The control surface in a survey aircraft's tail panel turns on a pin at its outer end. This part holds that pin between the panel's two skins. Datum: panel root; x forward, y toward the tip, z from the middle plane.

- The hinge axis passes x = -8.8 at y = 240, in the middle plane. It leans forward by 3.5° toward the tip.
- The pin is 2 mm thick, fixed in the control surface, and reaches 10 mm beyond its end.
- That end lies at 237 mm along the axis. It must be kept from sliding outward, with about 0.2 mm of play.
- The skins begin at 238 mm. Inner half-heights at y = 240: 1.7 at x = 44; 3.6 at 20; 2.3 at -9; 1.1 at -24.
- Load on the pin about 3 N; 18° of swing each way.
- Dry, -40 to +40 °C.

The skins stand less than 5 mm apart at the hinge, so there is no room for a separate bearing. I let the block itself be the bearing: 3 N on a 2 mm pin over some 7 mm is only 0.2 MPa, which ASA carries dry.

The body fills the panel from y = 240 to 250 and tapers with it, leaving 0.1 mm for glue at each skin. It is 68 mm long, so the pin's load spreads far along both skins.

The bore is 2.25 mm and goes right through, at the hinge's 3.5°. That leaves at least about 0.9 mm of wall above and below it, the thinnest place in the part.

A pad of 6 × 4 mm reaches out to 237.2 mm along the axis. It stops the control surface after 0.2 mm, on a small face close to the pin where friction has little lever.

The block is printed on its outer end, so the bore stands nearly upright and comes out round.

The model, in build123d:

```python
"""Tip block. The ruddervator's outer bearing"""

import math
from build123d import *

SKIN = 0.5
GLUE = 0.1  # bond line
LAND = 4  # bonding land at a trailing edge
TAIL_SPAN, TAIL_NOSE, TAIL_AFT, TAIL_THICK = 324, 60, 63, 0.082
TAIL_NOSE_CURVE, TAIL_AFT_CURVE = (3.2, 2), (2.2, 1.6)
RUDDER_X = -23.5
RUDDER_SWEEP = 3.5
RUDDER_Y = (24, 237)
PIVOT_PIN = (2, 20)
THRUST_PAD = (6, 2.6)
END_PLAY = 0.2
TIP_BLOCK = (240, 250)
CUT = Mode.SUBTRACT
RUDDER_IN_TAIL = Location((RUDDER_X, 0, 0), (0, 0, -RUDDER_SWEEP))


def steps(a, b, count):
    return [a + (b - a) * k / count for k in range(count + 1)]


def foil(u):
    """Half thickness of a NACA four-digit section, at the share u of its chord."""
    return 5 * (0.2969 * math.sqrt(u) - 0.126 * u - 0.3516 * u**2 + 0.2843 * u**3 - 0.1036 * u**4)


def taper(share, powers):
    return (1 - abs(share) ** powers[0]) ** (1 / powers[1])


def tail_edges(y):
    return TAIL_NOSE * taper(y / TAIL_SPAN, TAIL_NOSE_CURVE), -TAIL_AFT * taper(y / TAIL_SPAN, TAIL_AFT_CURVE)


def hollow(front, heel, edge, shape):
    """The inside of a skin at one station: its nose, the heel where it meets the parting plane, the trailing edge, and its height at any x."""
    nose, chord = front - SKIN, front - edge
    fade = math.tanh(chord / 15) ** 2  # the hollow closes at a tip
    return nose, heel, edge, lambda x: fade * chord * shape(min(max((nose - x) / (nose - heel), 0), 1))


def tail_half(y):
    front, edge = tail_edges(y)
    return hollow(front, edge + min(LAND, (front - edge) / 10), edge, lambda u: TAIL_THICK * foil(u))


def tail_core(y, sides=(1, -1), aft=None):
    """The room between the tail skins at y, seen from the side, with blunt ends."""
    nose, heel, _, height = tail_half(y)
    fore, aft = nose - 0.03 * (nose - heel), heel + 12 if aft is None else aft
    line = [(x := fore + (aft - fore) * t**1.5, height(x) - GLUE) for t in steps(0, 1, 12)]
    with BuildSketch(mode=Mode.PRIVATE) as s:
        with BuildLine():
            a, b = (Spline([(x, side * z) for x, z in line]) if side else Line((fore, 0), (aft, 0)) for side in sides)
            Line(a @ 0, b @ 0)
            Line(a @ 1, b @ 1)
        make_face()
    return s.sketch


with BuildPart() as p:
    sections = [Plane.XZ.offset(-y) * tail_core(y + 0.5).face() for y in steps(*TIP_BLOCK, 2)]
    loft(sections)
    with Locations(RUDDER_IN_TAIL * Pos(0, RUDDER_Y[1] + END_PLAY, 0)):
        Box(THRUST_PAD[0], TIP_BLOCK[0] - RUDDER_Y[1] + 1.5, 2 * PIVOT_PIN[0], align=(Align.CENTER, Align.MIN, Align.CENTER))
    with Locations(RUDDER_IN_TAIL * Location((0, TIP_BLOCK[0], 0), (90, 0, 0))):
        Cylinder(PIVOT_PIN[0] / 2 + 0.125, 40, mode=CUT)

result = p.part
```
